The plastic skirt of a service robot needs holding to the base plate near its hem, at five places round the inside. Datum is the line where the top of the plate would meet the skirt's inner wall.

- The wall leans inward as it rises, by 0.165 mm per mm. It is slightly hollow: a flat face a few centimetres wide stands off it by up to 0.65 mm.
- The 6 mm base plate has a slot for an M6 screw, centred 48 mm in from the datum, with 5 mm of travel in all, to and from the wall.
- The screw is driven from below. With the skirt on, no hand or spanner reaches the top.
- The formed wall varies in position by a millimetre or two.

Chairs and shoes hit the hem: allow 100 N, 22 mm above the plate. 1,500 a year.

An angle that slides out until it touches the wall takes up the variation of the formed skirt. It is laser-cut from 2 mm DC01 steel, folded once and zinc plated.

The foot is 62 mm long. An 8.7 mm hole at 48 mm takes a pressed-in M6 nut, so the screw can be tightened from below with nothing to hold above. The upright is 44 mm high and leans by the wall's own slope, so it lies along the skirt from the fold to its upper edge. A right angle would touch only at its upper edge, 7 mm before the foot. At 30 mm wide, the hollow behind it stays within what a gap-filling adhesive bridges.

A 100 N knock at 22 mm bends the fold with 2.2 N m, or 110 MPa on 30 × 2 mm. That is below the steel's yield of at least 140 MPa.

The part in build123d (millimetres):

```python
"""Skirt bracket."""

from build123d import *

Z = Vector(0, 0, 1)
CLINCH_HOLE = {4: 5.4, 6: 8.7}
CONE_SLOPE = 0.165
DECK_T = 2
ANGLE_W = 30
ANGLE_H = 44
ANGLE_FOOT = 62
ANGLE_SCREW = 48


def bent(points, thickness, plane=Plane.XZ, radius=None):
    """The section of a folded sheet that lies to the left of a line through the points."""
    path, radius = [Vector(p) for p in points], radius or thickness
    lefts = [Z.cross((b - a).normalized()) for a, b in zip(path, path[1:])]
    other = [p + (m + n) * (thickness / (1 + m.dot(n))) for p, m, n in zip(path, lefts[:1] + lefts, lefts + lefts[-1:])]
    outside = [m.cross(n).Z > 0 for m, n in zip(lefts, lefts[1:])]
    with BuildSketch(plane) as section:
        with BuildLine():
            FilletPolyline(*path, radius=[radius + thickness * o for o in outside])
            FilletPolyline(*other, radius=[radius + thickness * (not o) for o in outside])
            Line(path[0], other[0])
            Line(path[-1], other[-1])
        make_face()
    return section.sketch


with BuildPart() as bracket:
    extrude(bent([(-ANGLE_FOOT, 0), (0, 0), (-ANGLE_H * CONE_SLOPE, ANGLE_H)], DECK_T), ANGLE_W / 2, both=True)
    with Locations((-ANGLE_SCREW, 0, 0)):
        Cylinder(CLINCH_HOLE[6] / 2, 10, mode=Mode.SUBTRACT)

result = bracket.part
```
